- Seals the removable lid of an ultra-high-vacuum valve to its body. Datum: centre of the joint.
- Lid and body have equal, facing recesses: 69.5 x 32 mm, corners R8, 1.2 mm deep.
- In each recess a sealing ridge runs round a 63.5 x 26 mm line. Its tip is 0.2 mm wide, has 60° flanks and lies 0.65 mm below the plate's face.
- Ten M6 screws draw the plates to a 0.2 mm gap. Closing that gap later must still tighten the seal.
- The body's opening is 60 x 20 mm at the recess floor, and the mechanism is lowered through it.
- 1e-10 mbar inside, air outside, 200 °C bake.
- 400 a year for new valves; a fresh one is fitted at each service. No press dies.

A rubber seal would be simpler, but at 1e-10 mbar and 200 °C I want metal here. Oxygen-free copper, annealed, is soft enough for the steel ridges to sink in. The outline is laser-cut from 2 mm sheet, so it needs no die.

The thickness sets the bite. With the plates 0.2 mm apart, the ridge tips are 2 × 0.65 + 0.2 = 1.5 mm apart, so each sinks 0.25 mm into the copper. If the joint leaks, pulling the plates together raises that to 0.35 mm.

The gasket goes in flat, cut to 69.3 x 31.8 mm outside for 0.1 mm of play all round, and the ridges spread it towards the recess's wall. The two furrows displace 0.17 mm² of its section, which over 2 mm of thickness fills at most 0.09 mm of that play. The shape given is the tightened one, drawn right out to the wall: 69.5 x 32 mm outside, with a 0.25 mm furrow in each face. So it is the ridges that hold the copper, and the wall only limits how far it can spread.

The ring is cut 4.5 mm wide and drawn 4.6 mm wide, with 1.6 mm of it inside the ridge line. Its opening of 60.3 x 22.8 mm stays just outside the body's mouth, so the mechanism can pass.

The model, in CadQuery:

```python
"""Bonnet gasket, drawn tightened. It goes in flat; the ridges sink into it and spread it towards the recess's wall.

The origin is the centre of its underside, 1 mm below the centre of the joint.
"""

from math import radians, tan
import cadquery as cq

KNIFE_DEPTH = 0.65
PLATE_GAP = 0.2
RECESS_W = 69.5
RECESS_D = 32
RECESS_R = 8
RECESS_DEPTH = 1.2
GASKET_T, GASKET_WIDTH, GASKET_PLAY = 2, 4.5, 0.1
RIDGE_INSET, RIDGE_LAND, RIDGE_FLANK = 3, 0.2, 60
RIDGE_H = RECESS_DEPTH - KNIFE_DEPTH
RIDGE_FOOT = RIDGE_LAND / 2 + RIDGE_H / tan(radians(RIDGE_FLANK))
BITE = (GASKET_T - PLATE_GAP) / 2 - KNIFE_DEPTH


def seal_line(inset):
    """A line of the bonnet seal, so far inside the wall of its recess."""
    return (
        cq.Sketch()
        .rect(RECESS_W - 2 * inset, RECESS_D - 2 * inset)
        .vertices()
        .fillet(RECESS_R - inset)
    )


def seal_ridge():
    """The sealing ridge, with its tip on z = 0."""
    x = RECESS_W / 2 - RIDGE_INSET
    y = RECESS_D / 2 - RIDGE_INSET
    r = RECESS_R - RIDGE_INSET
    path = (
        cq.Workplane("XY")
        .moveTo(x, 0)
        .lineTo(x, y - r)
        .tangentArcPoint((-r, r))
        .lineTo(r - x, y)
        .tangentArcPoint((-r, -r))
        .lineTo(-x, r - y)
        .tangentArcPoint((r, -r))
        .lineTo(x - r, -y)
        .tangentArcPoint((r, r))
        .close()
    )
    return (
        cq.Workplane("XZ")
        .polyline([
            (x - RIDGE_FOOT, -RIDGE_H),
            (x + RIDGE_FOOT, -RIDGE_H),
            (x + RIDGE_LAND / 2, 0),
            (x - RIDGE_LAND / 2, 0),
        ])
        .close()
        .sweep(path)
    )


def gasket_ring(play):
    hole = cq.Workplane("XY").placeSketch(seal_line(GASKET_PLAY + GASKET_WIDTH)).extrude(GASKET_T)
    return cq.Workplane("XY").placeSketch(seal_line(play)).extrude(GASKET_T).cut(hole)


ridge = seal_ridge()

result = (
    gasket_ring(0)
    .cut(ridge.translate((0, 0, BITE)))
    .cut(ridge.rotate((0, 0, 0), (1, 0, 0), 180).translate((0, 0, GASKET_T - BITE)))
)
```
